A wiper motor's output shaft must swing a stud round a 47 mm radius, carrying the ball joints of two push rods. Heights are measured from the motor's mounting face. The shaft has a serrated 1:3 cone, 12 mm across at 5.1 mm and ending at 11.2 mm, then an M8 thread to 21 mm. Three hexagon bolt heads stand on a 35 mm radius and reach 7 mm. The stud, with a 10 mm shank and a 17.2 mm collar, must seat at 20.5 mm; its balls are centred at 31.5 and 45.5 mm, and the 12 mm rods sweep across the shaft's end at those heights. The crank must be fixable at any angle to the parked shaft. Stall torque is 25 Nm, and the outer ball can see up to 2.3 kN along the crank. 30,000 a year.

The cone lies between 5 and 11 mm and the stud seats at 20.5 mm, so a flat plate can't serve both. I stamp the crank from 6 mm S355 and step it by 8.5 mm between 12 and 30 mm from the axis. The hub then sits on the cone with room for the nut, and the arm passes 7.5 mm over the bolt heads. The step's edges, 17 mm off the crank's middle line, come nearer to the heads, but still clear them by over 3 mm.

The outer ball's force acts 36.5 mm from the middle of the hub plate and bends the upper end of the step. At 34 mm wide the section modulus is 204 mm³, so yield starts at 355 x 204/36.5 = 2.0 kN. That is short of the 2.3 kN peak, but a rectangular section only gives way fully at 1.5 times that, 3.0 kN. Beyond the step the arm narrows towards the stud.

The bore is a plain cone, 11.7 to 9.7 mm, milled after stamping. The shaft's teeth bite into it at any angle as the nut draws it up. Zinc plating protects it.

CAD program (CadQuery, mm):

```python
"""Crank. z = 0 is the hub's upper face, 6 mm from the motor's mounting face; z points to the motor, so the brief's heights run toward -z."""

from math import cos, radians, sin, tan
import cadquery as cq

CRANK_RIVET_HOLE = 10.2
TAPER = 1 / 3
CRANK_R = 47
CRANK_T = 6
CRANK_HUB = 17
CRANK_TIP = 12.5
CRANK_STEP, STEP_AT, STEP_ANGLE, STEP_R = 8.5, 12, 38, 8
CRANK_SEAT_D = 11.7  # the crank's plain cone, which the motor's teeth bite into at any angle
CRANK_BORE = CRANK_SEAT_D - TAPER * CRANK_T


def slope(angle):
    return tan(radians(angle))


def rounded(corners):
    """A sketch from corners (x, y, radius)."""
    points = [c[:2] for c in corners]
    sketch = cq.Sketch().polygon([*points, points[0]])
    for x, y, r in corners:
        if r:
            sketch = sketch.vertices(cq.selectors.NearestToPointSelector((x, y, 0))).fillet(r).reset()
    return sketch


def crank_run():
    """Length of the sloping flat between the crank's two bends, and how far along the crank the step reaches."""
    mid, angle = STEP_R + CRANK_T / 2, radians(STEP_ANGLE)
    flat = (CRANK_STEP - 2 * mid * (1 - cos(angle))) / sin(angle)
    return flat, flat * cos(angle) + 2 * mid * sin(angle)


def crank_outline(stud):
    """Corners of one edge: wide over hub and step, where the rods' overhang bends it most."""
    return [(-CRANK_HUB, CRANK_HUB, CRANK_HUB - 0.5), (stud - CRANK_TIP, CRANK_HUB, 20), (stud + CRANK_TIP, CRANK_TIP - 3, CRANK_TIP - 1)]


t, edge = CRANK_T, crank_outline(CRANK_R)
outer, inner = (STEP_R + t) * slope(STEP_ANGLE / 2), STEP_R * slope(STEP_ANGLE / 2)
x0, x1 = STEP_AT, STEP_AT + crank_run()[1]

profile = rounded([(-20, 0, 0), (-20, -t, 0), (x0 + inner, -t, STEP_R), (x1 - outer, -CRANK_STEP - t, STEP_R + t), (70, -CRANK_STEP - t, 0),
                   (70, -CRANK_STEP, 0), (x1 - inner, -CRANK_STEP, STEP_R), (x0 + outer, 0, STEP_R + t)])
outline = (
    rounded([*((x, -y, r) for x, y, r in edge), *edge[::-1]])
    .push([(CRANK_R, 0)])
    .circle(CRANK_RIVET_HOLE / 2, mode="s")
    .reset()
)
seat = cq.Solid.makeCone(CRANK_BORE / 2, CRANK_SEAT_D / 2, t, pnt=cq.Vector(0, 0, -t))

crank = (
    cq.Workplane("XZ")
    .placeSketch(profile)
    .extrude(2 * CRANK_HUB, both=True)
    .intersect(cq.Workplane("XY").placeSketch(outline).extrude(-20))
    .cut(cq.Workplane(obj=seat))
)

result = crank
```
